- Closes the opening over a drone's parachute and must fly off when the parachute fires. Crews also open it by hand, without tools.
- Opening: 172 mm long, 136 mm wide, corner radius 22 mm. Datum: its front edge, the centre line and the deck's outer face.
- The deck is straight fore and aft. From the middle to the opening's sides it falls 4 mm at the front and 6 mm at the rear.
- A ledge lies 1.38 mm below the outer face, all round. It reaches 4 mm into the opening at the sides and 19 mm at the ends.
- Rear edge: a pocket under the 1.2 mm skin, 20.8 mm wide, 5 mm long, down to 4.3 mm. It runs on 16 mm forward of the edge, through the ledge.
- Front: a 10 x 3 mm magnet in a 14.8 mm round well in the ledge, 10 mm behind the edge. It meets its twin 4.6 mm below the outer face and pulls 20 N.
- Finger recess in the ledge: 12 to 30 mm left of centre, from the front edge to 10 mm behind it, down to 3.9 mm.
- The bridle lies 16 mm below the deck.
- Sun and rain; 40 a year.

A latch could hold the parachute in, so only a tongue and a magnet keep this lid shut. The tongue is 20 mm wide and 1.8 mm thick and reaches 4 mm under the skin at the rear. The magnet's 20 N act at about twice the lever of a push in the middle, so the front lifts at about 40 N, and the tongue then slides out.

I print it in nylon powder. Tongue, magnet cup and stiffening come in one piece, and the outer face follows the deck without a tool. The wall is 1.33 mm, so the lid rests on the ledge flush with the deck. A gap of 0.6 mm runs all round.

Two cross ribs, 2 mm wide and reaching 7 mm below the outer face, stiffen the thin wall and still clear the bridle by about 9 mm. The magnet sits in a 14 mm boss. A notch in the front edge, above the ledge's recess, takes a fingernail. White paint finishes it.

The model, in CadQuery:

```python
"""Rear hatch.

Drawn in the drone's frame: X aft, Y to the right, Z up. The opening's front edge is at x = 1166, the deck's middle at z = 90.
"""

import math
import cadquery as cq

BOND, SKIN_BOND = 0.1, 0.18  # glue lines; the second on the free side of a formed skin
HULL = (
    (50, 26, -19, 27, 2, 2), (66, 33, -34, 33, 2, 2), (120, 54, -84, 52, 2.6, 2.3), (175, 70, -123, 67, 3.3, 2.7),
    (230, 82, -151, 77, 4, 3), (303, 93, -176, 84, 4.8, 3.4), (380, 99, -191, 87, 5.4, 3.8), (524, 103, -200, 89, 6, 4.3),
    (700, 104, -202, 90, 6, 4.5), (1040, 104, -202, 90, 6, 4.5), (1150, 102, -197, 90, 6, 4.1), (1222, 99, -186, 90, 6, 3.7),
    (1300, 94, -167, 90, 5.8, 3.4), (1456, 80, -121, 90, 5, 2.9), (1700, 52, -46, 87, 3.6, 2.4), (1970, 21, 39, 77, 2.2, 2.1))
CROWN = 1.5  # degrees by which the deck slopes down to both sides
SHELL = 1.2
LINING = SHELL + SKIN_BOND  # depth under the outer face of all that is bonded inside
REAR_HATCH = (1166, 1338, 68)  # from, to, half width
HATCH_R, HATCH_GAP, HATCH_RIB_PITCH = 22, 0.6, 58
MAGNET, MAGNET_IN, MAGNET_FACE = (10, 3), 10, -4.6  # a pair holds each hatch with 20 N, which the parachute overcomes
X = cq.Vector(1, 0, 0)


def sin(a):
    return math.sin(math.radians(a))


def cos(a):
    return math.cos(math.radians(a))


def tan(a):
    return math.tan(math.radians(a))


def row_at(rows, x):
    """The row at x, on curves that pass through all rows and never overshoot them."""
    k = min(max(sum(r[0] <= x for r in rows) - 1, 0), len(rows) - 2)
    rates = [[(v - u) / (b[0] - a[0]) for u, v in zip(a, b)] for a, b in zip(rows, rows[1:])]
    slopes = [rates[0], *([2 * p * q / (p + q) if p * q > 0 else 0 for p, q in zip(a, b)] for a, b in zip(rates, rates[1:])), rates[-1]]
    h = rows[k + 1][0] - rows[k][0]
    t = (x - rows[k][0]) / h
    return [(1 + 2 * t) * (1 - t) ** 2 * a + t * (1 - t) ** 2 * h * p + t * t * (3 - 2 * t) * b + t * t * (t - 1) * h * q
            for a, b, p, q in zip(rows[k], rows[k + 1], slopes[k], slopes[k + 1])]


def hull_point(x, angle):
    """On the outer face; angle runs from the right side (0) over the top (90)."""
    _, half, z0, z1, above, below = row_at(HULL, x)
    n = above if sin(angle) > 0 else below
    r = (abs(cos(angle)) ** n + abs(sin(angle)) ** n) ** (-1 / n)
    y, rise = half * r * cos(angle), r * sin(angle)
    return cq.Vector(x, y, (z0 + z1) / 2 + ((z1 - z0) / 2 - abs(y) * tan(CROWN) * (rise > 0)) * rise)


def hull_normal(x, angle):
    around = hull_point(x, angle + 0.1) - hull_point(x, angle - 0.1)
    return around.cross(hull_point(x + 0.5, angle) - hull_point(x - 0.5, angle)).normalized()


def on_hull(x, angle):
    """A place on the outer face: Z outward, X aft."""
    n = hull_normal(x, angle)
    return cq.Location(cq.Plane(hull_point(x, angle), X - n * n.x, n))


def hull_ring(x, depth, count=48):
    points = []
    for angle in (360 * (k - 1) / count for k in range(count)):
        n = hull_normal(x, angle)
        points.append(hull_point(x, angle) - cq.Vector(0, n.y, n.z) * (depth / (1 - n.x ** 2)))
    return cq.Wire.assembleEdges([cq.Edge.makeSpline(points, periodic=True, parameters=list(range(count + 1)))])


def hull(x0, x1, depth=0):
    """The solid body between two stations, that deep under the outer face."""
    steps = max(round((x1 - x0) / 45), 4)
    return cq.Solid.makeLoft([hull_ring(x0 + (x1 - x0) * k / steps, depth) for k in range(steps + 1)])


def hatch_opening(hatch, grow=0):
    x0, x1, half = hatch
    return (
        cq.Workplane("XY", origin=((x0 + x1) / 2, 0, 40))
        .rect(x1 - x0 + 2 * grow, 2 * (half + grow))
        .extrude(80)
        .edges("|Z")
        .fillet(HATCH_R + grow)
    )


hatch = REAR_HATCH
d, t = MAGNET

# The edge with the tongue, then the one with the magnet, which lies far from the compass in the drone's tail. X points out of the opening.
tongue = on_hull(hatch[1], 90)
catch = on_hull(hatch[0], 90) * cq.Location((0, 0, 0), (0, 0, 1), 180)
magnet = catch * cq.Location((-MAGNET_IN, 0, MAGNET_FACE))

lid = (
    hatch_opening(hatch, -HATCH_GAP)
    .intersect(cq.Workplane(obj=hull(hatch[0] - 5, hatch[1] + 5)))
    .cut(cq.Workplane(obj=hull(hatch[0] - 5, hatch[1] + 5, LINING - BOND / 2)))
)

for x in range(hatch[0] + HATCH_RIB_PITCH, hatch[1] - 20, HATCH_RIB_PITCH):
    rib = (
        hatch_opening(hatch, -6)
        .intersect(cq.Workplane(obj=hull(x - 1, x + 1, SHELL / 2)))
        .cut(cq.Workplane(obj=hull(x - 1, x + 1, 7)))
    )
    lid = lid.union(rib)

tongue_bar = (
    cq.Workplane("XZ")
    .polyline([(-10, -0.8), (-1.2, -0.8), (-1.2, -1.8), (4, -1.8), (4, -3.6), (-10, -3.6)])
    .close()
    .extrude(10, both=True)
)
lid = lid.union(cq.Workplane(obj=tongue_bar.val().moved(tongue)))

magnet_boss = cq.Workplane("XY").circle(d / 2 + 2).extrude(t + 0.8)
magnet_pocket = cq.Workplane("XY", origin=(0, 0, -1)).circle(d / 2 + BOND).extrude(t + BOND + 1)
lid = lid.union(cq.Workplane(obj=magnet_boss.val().moved(magnet)))
lid = lid.cut(cq.Workplane(obj=magnet_pocket.val().moved(magnet)))

# for a fingernail
notch = cq.Workplane("XY", origin=(0, 21, -5)).rect(10, 18).extrude(6).edges("|Z").fillet(3)
lid = lid.cut(cq.Workplane(obj=notch.val().moved(catch)))

result = lid
```
